A small circuit board on a shake table gathers the sensor leads. This part closes the space round its edge, between the board and a flat lid.

- Board: 66 x 54 mm. M3 screws pass through lid, frame and board on a 57 x 45 mm rectangle.
- One long side: a D socket in the middle, 39.2 mm wide and 12.5 mm high, flush with the edge.
- Other long side: three headers, each 7.9 mm wide and 4.8 mm high, 12 mm apart, the middle one centred.
- Right-hand short side, seen from the lid with the D socket's side at the top: a header 25.9 mm wide and 4.8 mm high, in the middle.
- Plugs must go in and out with the box closed.
- Light duty: screw clamping and an occasional tug on a lead.
- 100 a year, with no money for a mould.

With five sockets at the edge and no mould allowed, a printed ring in PA12 is the simple answer. The tallest socket is 12.5 mm, so the ring is 12.7 mm high and the lid just clears it.

The walls are 2.5 mm thick. At each corner a 7.5 mm boss with a 3.4 mm hole takes the clamping of the screw, so the walls do not carry it.

The D socket gets a gap 40 mm wide through the full height. The headers get notches 5.5 mm high, open toward the board: one of 26.9 mm, and one of 32.9 mm for all three small headers, since walls between them would be only a few millimetres wide.

The frame is printed upside down. The notches then open upward and need no support.

The model, in CadQuery:

```python
"""Interface frame."""

import cadquery as cq

CLEAR = {3: 3.4, 4: 4.5, 5: 5.5, 6: 6.6}
BOX_W = 66
BOX_L = 54
BOX_R = 3
BOX_HOLES = (57, 45)
FRAME_H = 12.7
FRAME_WALL = 2.5
BOSS_D = 7.5
DSUB_W = 39.2
HEADER_XS = (-12, 0, 12)
HEADER_H = 4.8
ON = (True, True, False)
SIDES = (-1, 1)


def corners(w, l, x=0, y=0):
    return [(x + i * w / 2, y + j * l / 2) for i in SIDES for j in SIDES]


def header_width(pins):
    return 2 * pins + 1.9


bosses = cq.Workplane("XY").pushPoints(corners(*BOX_HOLES)).circle(BOSS_D / 2).extrude(FRAME_H)
holes = cq.Workplane("XY").pushPoints(corners(*BOX_HOLES)).circle(CLEAR[3] / 2).extrude(FRAME_H)

dsub = (
    cq.Workplane("XY", origin=(0, BOX_L / 2, 0))
    .box(DSUB_W + 0.8, 4 * FRAME_WALL, FRAME_H, centered=ON)
)
side_header = (
    cq.Workplane("XY", origin=(BOX_W / 2, 0, 0))
    .box(4 * FRAME_WALL, header_width(12) + 1, HEADER_H + 0.7, centered=ON)
)
front_headers = (
    cq.Workplane("XY", origin=(0, -BOX_L / 2, 0))
    .box(2 * HEADER_XS[-1] + header_width(3) + 1, 4 * FRAME_WALL, HEADER_H + 0.7, centered=ON)
)

result = (
    cq.Workplane("XY")
    .box(BOX_W, BOX_L, FRAME_H, centered=ON)
    .edges("|Z")
    .fillet(BOX_R)
    .faces(">Z")
    .workplane(origin=(0, 0, 0))
    .rect(BOX_W - 2 * FRAME_WALL, BOX_L - 2 * FRAME_WALL)
    .cutThruAll()
    .union(bosses)
    .cut(holes)
    .cut(dsub)
    .cut(side_header)
    .cut(front_headers)
)
```
